- Outer end wall of a sealed steel box for fuses and network gear. Through it a mechanic changes fuses without taking off the lid. 40 a year.
- Datum: middle of the box's underside, seen from outside.
- The wall closes a folded steel channel, 287 mm wide inside, with 1.5 mm walls and small bend radii. A rim lies across the top at 192 mm.
- A removable cover, 140 × 122 mm, sits on the outside, its centre 65 mm to the right and 123 mm up. Four M4 screws hold it, 124 × 106 mm apart, over a foam gasket.
- Fuses and their terminals inside reach up to about 61 mm.
- Hosed down; no load beyond handling.

The wall has two jobs: to close the channel, and to hold the fuse cover's screws. It is welded in, so it is the same S235 as the channel.

The screws set the thickness. M4 needs a few turns of thread, and 4 mm of plate gives more than five, so no nuts are needed inside a sealed box. The 1.5 mm of the other walls would give two.

The plate is 287 × 190.5 mm, with its lower corners rounded to 1.5 mm to sit in the channel's bends. The hand opening is 104 × 86 mm with 8 mm corners. It leaves 18 mm all round under the cover for the gasket, with the screw holes in that band. Its lower edge is 80 mm up, clear above the fuses. Laser cutting and four tapped holes make it, but cutting alone would leave the hand opening with sharp edges, and the mechanic's hand goes through it. So both its edges are broken by 0.3 mm all round before the wall is welded in. The gasket keeps 17.7 mm of flat to seal on.

The part in OpenSCAD (millimetres):

```openscad
// Short box end. The origin is the brief's datum, on the outer face; y runs up and z into the box, so x runs to the left as seen from outside.

$fn = 96;

eps = 0.01;

EDGE_BREAK = 0.3;  // the chamfer on cut edges that a hand meets

// Short box
wide = 290;
high = 192;
wall = 1.5;

GLAND_T = 4;
HATCH = [-135, 5, 62, 184];
HATCH_LAP = 18;
HATCH_SCREWS = corners(grown(HATCH, -8));
opening_radius = 8;

function corners(box) = [for (x = [box[0], box[1]], y = [box[2], box[3]]) [x, y]];

function grown(box, by) = [box[0] - by, box[1] + by, box[2] - by, box[3] + by];

module holes(diameter, spots, start = -1, end = 30) {
    for (p = spots)
        translate([p[0], p[1], start])
            cylinder(d = diameter, h = end - start);
}

// A block with rounded upright edges; r1 and r2 are the corner radii at its bottom and top.
module rounded_block(centres, z0, z1, r1, r2) {
    hull()
        for (p = centres)
            translate([p[0], p[1], z0])
                cylinder(h = z1 - z0, r1 = r1, r2 = r2);
}

module box_end(thick) {
    half = wide / 2 - wall;
    linear_extrude(thick)
        hull() {
            for (x = [-half + wall, half - wall])
                translate([x, 2 * wall])
                    circle(wall);
            translate([-half, 2 * wall])
                square([2 * half, high - 2 * wall]);
        }
}

module hand_opening() {
    centres = corners(grown(HATCH, -HATCH_LAP - opening_radius));
    r = opening_radius;
    flare = r + EDGE_BREAK + eps;

    rounded_block(centres, -1, GLAND_T + 1, r, r);
    // the hand opening, on both faces
    rounded_block(centres, -eps, EDGE_BREAK, flare, r);
    rounded_block(centres, GLAND_T - EDGE_BREAK, GLAND_T + eps, r, flare);
}

difference() {
    box_end(GLAND_T);
    hand_opening();
    holes(4, HATCH_SCREWS);
}
```
